On the motor of a small servo, this gear drives the first wheel of the reduction: 48 teeth, module 0.18, 20 degree pressure angle, profile shift -0.5 module, tip radius 4.45 mm, 5.13 mm away. From the gear's lower end, the wheel occupies heights 0 to 0.6 mm and is lowered into mesh from above, while the motor's 0.7 mm shaft, with a ten-ridge knurl 0.72 mm across, ends at 1.4. The gear is fitted to the motor first and must then pass through a 2.53 mm hole; it runs greased at up to 32,500 rpm in dry or damp air, carries 0.77 N at the teeth when stalled, and is needed 100,000 times a year.

The centre distance leaves nine teeth: 2 x 5.13 / 0.18 - 48. A profile shift of +0.5 module thickens their roots, and the tips reach 2.11 mm across, which passes the 2.53 mm hole.

Stalled root stress is about 0.77 / (0.6 x 0.18 x 0.3) = 24 MPa, with 0.3 as form factor. Damp nylon yields near 45, so moulded nylon is enough. The piece is conditioned before fitting, so that its bore has its final size.

A 0.68 mm bore presses on the knurl and leaves a 0.29 mm rim under the teeth. The wheel needs only 0.6 mm of face, but the shaft needs more grip, so the bore runs 1.4 mm deep in a 2 mm gear. It is blind: the shaft bottoms in it and sets the height. The closed top takes a central gate, which avoids a weld line in the thin rim. Chamfered tooth ends guide the wheel in.

The part in CadQuery (millimetres):

```python
"""Motor pinion. Closed on top, where it is gated."""

from math import atan, cos, pi, radians, sin, sqrt, tan
import cadquery as cq

LEAD_IN = 0.3
TEETH = (9, 48)                             # pinion and wheel
MOTOR_MODULE = 0.18
BACKLASH, TIP_CLEARANCE, CENTRE_TOLERANCE = 0.03, 0.05, 0.03
PRESSURE_ANGLE = 20
SHIFTS = (0.5, -0.5)                        # of the pinion, in modules; the wheel has the opposite
ADDENDA = (0.85, 1.2)                       # pinion and wheel, in modules
PRESS = 0.04
PINION_L = 2
PINION_BORE_L = 1.4
KNURL_D = 0.72
SEAT_PLAY = 0.05


def involute():
    """The outline of the pinion, with a tooth on +x. The flank ends where the mate's tip leaves it, in a full-round root."""
    m, alpha, teeth = MOTOR_MODULE, radians(PRESSURE_ANGLE), TEETH[0]
    centres = m * sum(TEETH) / 2
    base_r, mate_base_r = (m * n / 2 * cos(alpha) for n in TEETH)
    tip_r, mate_tip_r = (m * (TEETH[k] / 2 + SHIFTS[k] + ADDENDA[k]) for k in (0, 1))
    half = (pi / 2 + 2 * SHIFTS[0] * tan(alpha) - BACKLASH / m / 2) / teeth + tan(alpha) - alpha
    action = sqrt((centres - CENTRE_TOLERANCE) ** 2 - (base_r + mate_base_r) ** 2)
    first = max(action - sqrt(mate_tip_r ** 2 - mate_base_r ** 2), 0) / base_r
    last = sqrt(tip_r ** 2 - base_r ** 2) / base_r
    rolls = [first + (last - first) * (k / 5) ** 0.7 for k in range(6)]
    flank = [(base_r / cos(atan(t)), half - t + atan(t)) for t in rolls]
    step = 2 * pi / teeth
    slope = step / 2 - half + first
    root_r = min(base_r * (1 / cos(slope) - tan(slope) + first), centres - mate_tip_r - TIP_CLEARANCE)

    def at(r, angle):
        return r * cos(angle), r * sin(angle)

    plan = cq.Workplane("XY").moveTo(*at(flank[0][0], -flank[0][1]))
    for middle in (k * step for k in range(teeth)):
        rising = [at(r, middle - a) for r, a in flank]
        falling = [at(r, middle + a) for r, a in flank[::-1]]
        plan = (
            plan.spline(rising[1:], includeCurrent=True)
            .threePointArc(at(tip_r, middle), falling[0])
            .spline(falling[1:], includeCurrent=True)
            .threePointArc(at(root_r, middle + step / 2), at(flank[0][0], middle + step - flank[0][1]))
        )
    return plan.close()


def pinion_teeth(top):
    """A pinion up to top, with the ends of its teeth chamfered for the wheel that is lowered over them."""
    tip_r = MOTOR_MODULE * (TEETH[0] / 2 + SHIFTS[0] + ADDENDA[0])
    lead_in = (
        cq.Workplane("XZ")
        .polyline([(tip_r - LEAD_IN, top), (tip_r + LEAD_IN, top - 2 * LEAD_IN), (tip_r + LEAD_IN, top)])
        .close()
        .revolve(360, (0, 0, 0), (0, 1, 0))
    )
    return involute().extrude(top).cut(lead_in)


pinion = (
    pinion_teeth(PINION_L)
    .faces("<Z")
    .workplane(origin=(0, 0, 0))
    .cskHole(KNURL_D - PRESS, KNURL_D + 2 * SEAT_PLAY, 30, depth=PINION_BORE_L)
)

result = pinion
```
